We need the left outer side of an upright laboratory refrigerator, 3,000 a year. It is seen, wiped with ethanol, and bonded by insulating foam poured behind it while a fixture supports the outside.

Datums are the side's outer face, the cabinet front and the floor. The side runs from 20 to 1864 mm high and is 580 deep.

- **Door seal:** a 9 mm magnet strip runs up the front, centred 20.5 from the outer face, and must cling to this side.
- **Plastic liner:** its flat front edge lies behind, from 19.5 to 33.5.
- **Cross rails:** they end 21.5 from the outer face, below 84 and above 1789 high.
- **Fascia:** fills the front above 1815.
- **Top cover:** 0.6 mm steel between the sides, its top at 1864. At the rear it bends down outside this side's flange, with a 1.2 mm inside radius.
- **Screws, all 14.5 from the outer face:** front, M5 at 43 high. Rear, M5 at 35 and 47; M4 at 570, 1290, 1834 and 1853. The one at 1834 also earths the side: a toothed washer under its head bites through the paint.
- **Back sheet:** its edge lies 3 from the outer face, inside the rear.

The magnets call for steel, and the foam does the stiffening, so 0.6 mm DC01 is enough. The panel is laser cut, bent into a shallow channel and powder coated white. The bends have a 2.4 mm inside radius, four times the thickness.

The front flange is 34.5 mm wide, which covers the liner's edge and the whole magnet. Below 84.5 and above 1788.5 mm it narrows to 21.5 so that the cross rails can butt against it. The wide part (`FLANGE_Z`) stops only 0.5 short of each rail, because over the narrow flange alone just 5.5 of the magnet's 9 mm would find steel. If it ran only from 143 to 1725, the seal would be that weak for 59 mm above the lower rail and 64 mm below the upper one.

The rear flange is 25.5 mm wide and laps the back sheet by 22.5. It takes the screws in 5.5 and 4.5 mm clearance holes. Above 1815 the front 4 mm is cut away for the fascia, and a small notch at the top rear clears the cover's bend.

The model, in OpenSCAD:

```openscad
// Left panel. x = 0 is the cabinet's middle, so the outer face is at x = -298.5;
// y = 0 is the cabinet front and z = 0 the floor.

$fn = 96;

WIDTH = 597;
DEPTH = 580;
BASE_Z = 20;
ROOF_Z = 1815;
TOP_Z = 1864;
SKIN = 0.6;
CORNER_R = 2.4;  // inside radius of the bends
HALF = WIDTH / 2;
REAR = DEPTH - SKIN;
FLANGE_X = 264;
RAIL_X = 277;
REAR_FLANGE_X = 273;
FLANGE_Z = [84.5, 1788.5];  // the wide part of the front flanges; 0.5 clear of the cross rails
BASE_X = 262;
HINGE_SCREWS = [[-22, 43], [22, 43], [0, 33]];  // x from BASE_X, z; only the second is in this panel
EDGE_X = BASE_X + HINGE_SCREWS[1][0];
EDGE_Z = HINGE_SCREWS[1][1];
// screws in the rear flanges
RAIL_SCREW_Z = [35, 47];
BOND_Z = 1834;
COVER_SCREW_Z = 1853;
COND_TOP = 1380;
COND_PITCH = 90;
COND_RUNS = 11;
COND_LOW = COND_TOP - COND_PITCH * (COND_RUNS - 1);
STRAP_Z = [COND_LOW + COND_PITCH, COND_TOP - COND_PITCH];

eps = 0.1;

// The box between two x, two y and two z.
module span(xs, ys, zs) {
    translate([xs[0], ys[0], zs[0]])
        cube([xs[1] - xs[0], ys[1] - ys[0], zs[1] - zs[0]]);
}

// Holes through the one sheet whose front face is at y, at places [x, z].
module bores(d, places, y = 0) {
    for (p = places)
        translate([p[0], y - eps, p[1]])
            rotate([-90, 0, 0])
                cylinder(d = d, h = SKIN + 2 * eps);
}

// The cabinet's plan, set in from its outside, with corners rounded to r.
module outline(inset, r) {
    offset(r = r)
        offset(delta = -r)
            translate([-HALF + inset, inset])
                square([WIDTH - 2 * inset, DEPTH - 2 * inset]);
}

// Bent sheet: the left side with its front and rear flanges.
module folded() {
    difference() {
        outline(0, CORNER_R + SKIN);
        outline(SKIN, CORNER_R);
        translate([-FLANGE_X, -eps])
            square([WIDTH, DEPTH + 2 * eps]);
        translate([-REAR_FLANGE_X, DEPTH / 2])
            square([WIDTH, DEPTH]);
    }
}

module panel() {
    difference() {
        translate([0, 0, BASE_Z])
            linear_extrude(height = TOP_Z - BASE_Z)
                folded();

        // the rails butt here
        for (zs = [[0, FLANGE_Z[0]], [FLANGE_Z[1], TOP_Z + eps]])
            span([-RAIL_X, 0], [-eps, SKIN + eps], zs);

        // room for the fascia
        span([-HALF - eps, HALF], [-eps, 4], [ROOF_Z, TOP_Z + eps]);

        // and for the top cover's bend
        span([-HALF - eps, HALF], [DEPTH - 4, DEPTH + eps], [TOP_Z - 2, TOP_Z + eps]);

        bores(5.5, [[-EDGE_X, EDGE_Z]]);
        bores(5.5, [for (z = RAIL_SCREW_Z) [-EDGE_X, z]], REAR);
        bores(4.5, [for (z = concat(STRAP_Z, [BOND_Z, COVER_SCREW_Z])) [-EDGE_X, z]], REAR);
    }
}

panel();
```
